This is the cover across the front of a rack server, between its ears. All cooling air, 53 l/s, comes in through it. Datum: middle of the front; the plane of the drive handles and front panels, against which the cover rests.
- Two end caps, fixed for good to its face, carry the snaps that hold it. Each has 2.4 mm pegs at 175 and 208 mm from the middle, at mid height. The caps' backs lie 11 mm ahead of the datum plane, and their spring arms run back from 215.8 mm outward.
- Each cap has an opening 15 x 20 mm at 193.5 mm.
- One rack unit, 44.45 mm, is the height available.

It gets pulled off by hand often and must be flame-retardant. Our plan is 100,000 a year.

A long, light cover with many openings is a moulding, and PC-ABS V0 takes knocks and meets the flame requirement. It is an open-backed shell, 426 x 42 x 11 mm with 2 mm walls; the rim gives the pierced face its stiffness. The ends stop 2.8 mm short of the caps' arms, so the arms can spring.

For the pegs, the hole at 175 mm is round and the one at 208 is a slot pointing at it. The cap is located once, and shrinkage over the 33 mm does no harm.

The windows fan out from a raised plate in the middle, 59 x 17 mm. All are cut straight through, so cavity and core shut off on each other without slides. Together they open about 5,400 mm², 30 per cent of the face. At 53 l/s the air passes at some 10 m/s, a dynamic pressure of about 60 Pa. It contracts in the sharp-edged windows, which costs about twice that, so the fans must supply some 120 Pa. That is the price of the pattern.

CAD program (FreeCAD, mm):

```python
"""Bezel. Its face looks up; x runs along it."""

import math

import FreeCAD as App
import Part
from FreeCAD import Vector

SIDES = (1, -1)
PEG = 2.4
PEG_PLAY = 0.25
BEZEL_HALF, BEZEL_H, BEZEL_DEEP, BEZEL_WALL, CAP_PEGS = 213, 21, 11, 2, [(175, 0), (208, 0)]

face = BEZEL_DEEP - BEZEL_WALL
middle = [(36, 60), (65, 70), (75, 95), (100, 105), (110, 125), (130, 135), (140, 150), (155, 160)]
outer = [(10, 19), (24, 35), (40, 52), (57, 71), (77, 93), (98, 116), (121, 141)]


def drafted_block(half_x, half_y, height):
    """Block on z = 0 whose sides lean in by 1 degree."""
    inset = height * math.tan(math.radians(1))
    wedge = Part.makeWedge(
        -half_x, 0, -half_y, -half_y + inset, -half_x + inset,
        half_x, height, half_y, half_y - inset, half_x - inset,
    )
    # The wedge narrows along y; stand it up along z.
    wedge.rotate(Vector(0, 0, 0), Vector(1, 0, 0), 90)
    return wedge


def block(x, y, z, length, width, height):
    """Block centred on x, y that stands on z."""
    return Part.makeBox(length, width, height, Vector(x - length / 2, y - width / 2, z))


def prism(points, z, height):
    """Upright prism over a closed outline."""
    corners = [Vector(x, y, z) for x, y in points]
    outline = Part.makePolygon(corners + corners[:1])
    return Part.Face(outline).extrude(Vector(0, 0, height))


body = drafted_block(BEZEL_HALF, BEZEL_H, BEZEL_DEEP)
cavity = drafted_block(BEZEL_HALF - BEZEL_WALL, BEZEL_H - BEZEL_WALL, face)
raised = block(0, 0, BEZEL_DEEP, 59, 17, 1)
body = body.cut(cavity).fuse(raised).removeSplitter()

depth = BEZEL_DEEP + 1 - face
holes = [block(0, 0, face, 48, 7, depth)]
holes += [block(0, v * 15, face, 9, 6, depth) for v in SIDES]
holes += [block(u * 193.5, 0, face, 13, 18, depth) for u in SIDES]
for u in SIDES:
    for a, b in middle:
        points = [(u * x, v * (1.8 + x * 0.033)) for x, v in ((a, -1), (b, -1), (b, 1), (a, 1))]
        holes.append(prism(points, face, depth))
    for v in SIDES:
        for a, b in outer:
            points = [
                (u * a, v * 18), (u * b, v * 18), (u * b, v * (11.5 + b * 0.036)), (u * a, v * (11.5 + a * 0.036))
            ]
            holes.append(prism(points, face, depth))
        points = [(u * x, v * z) for x, z in ((32, 6.4), (164, 11.6), (164, 14.6), (32, 8.2))]
        holes.append(prism(points, face, depth))
body = body.cut(holes)

# At each end a round hole, and a slot that points at it.
d = PEG + PEG_PLAY
(round_x, round_y), (slot_x, slot_y) = CAP_PEGS
round_holes = [
    Part.makeCylinder(d / 2, BEZEL_WALL, Vector(u * round_x, round_y, face)) for u in SIDES
]
slots = []
for u in SIDES:
    slot = block(u * slot_x, slot_y, face, d + 0.6, d, BEZEL_WALL)
    upright = [e for e in slot.Edges if abs(e.Vertexes[0].Z - e.Vertexes[1].Z) > 1]
    slots.append(slot.makeFillet(0.8, upright))

result = body.cut(round_holes + slots).removeSplitter()
Part.show(result)
```
